A strong magnet, a 10 mm disc 3 mm thick, is slid edge first into a toy's ABS holder, and this part must shut it in for good, because a child could swallow it. From the centre of the pocket's mouth, the pocket opens 10.4 by 3.4 mm in a flat face and leaves 0.8 mm of depth above the magnet, and the holder's lower edge is 3.1 mm below the centre, just above the floor. The closure must withstand a 90 N pull, as in the toy safety standard, as well as falls from a table and knocks against furniture, and cannot be opened again; 100,000 are needed a year.

A screw or snap could be undone, and glue depends on the worker's care. Since the holder is ABS, I mould the cap in ABS too and weld it on ultrasonically.

A spigot, 10.3 by 3.3 mm and 0.7 mm deep, drops into the pocket and places the cap, leaving 0.1 mm over the magnet so that the weld can close fully. Round it runs a pointed bead, 0.35 mm high and 0.6 mm wide at its foot, that melts first and joins the faces.

The bead's path is about 33 mm long. If only its own width fuses, that is 33 × 0.6 = 20 mm², and 90 N pulls on it with 4.5 MPa. That leaves a wide margin for an uneven weld, though every batch needs pull tests.

The plate is 1.2 mm thick and laps the pocket by 1.3 mm, which just stays inside the holder's lower edge. Its outer rim is rounded by 0.5 mm so that it does not catch.

The part in FreeCAD (millimetres):

```python
"""Magnet cap. Welded on ultrasonically, it shuts the magnet in: the spigot places it, and the bead round it melts into the holder.
The centre of the pocket's mouth lies at (0, -23, 0), 23 mm below the origin; y points up, and z out of the pocket."""

import math
import FreeCAD as App
import Part
from FreeCAD import Vector

DRAFT = 1.0
MAGNET_D, MAGNET_H, MAGNET_DROP, MAGNET_SUNK, WELD_BEAD = 10, 3, 23, 0.7, 0.35


def outline(grow, z):
    """The pocket's outline at height z, grown all round."""
    x = (MAGNET_D + 0.2) / 2 + grow
    y = (MAGNET_H + 0.2) / 2 + grow
    corners = [(-x, -y), (x, -y), (x, y), (-x, y), (-x, -y)]
    return Part.makePolygon([Vector(cx, cy - MAGNET_DROP, z) for cx, cy in corners])


def drafted(b, draft=DRAFT, grow=0, edge=0):
    """The pocket's outline at height 0, extruded to b and narrowing on the way; the far edge may be rounded."""
    inset = abs(b) * math.tan(math.radians(draft))
    solid = Part.makeLoft([outline(grow, 0), outline(grow - inset, b)], True, True)
    if edge:
        solid = solid.makeFillet(edge, [e for e in solid.Edges if abs(e.CenterOfMass.z - b) < 1e-4])
    return solid


bead = drafted(-WELD_BEAD, draft=35, grow=1.1).cut(drafted(-WELD_BEAD, draft=-35, grow=0.5))

cap = drafted(1.2, draft=DRAFT, grow=1.4, edge=0.5)
spigot = drafted(-MAGNET_SUNK, draft=3, grow=0.05)
cap = cap.fuse(spigot).fuse(bead).removeSplitter()

result = cap
Part.show(result)
```
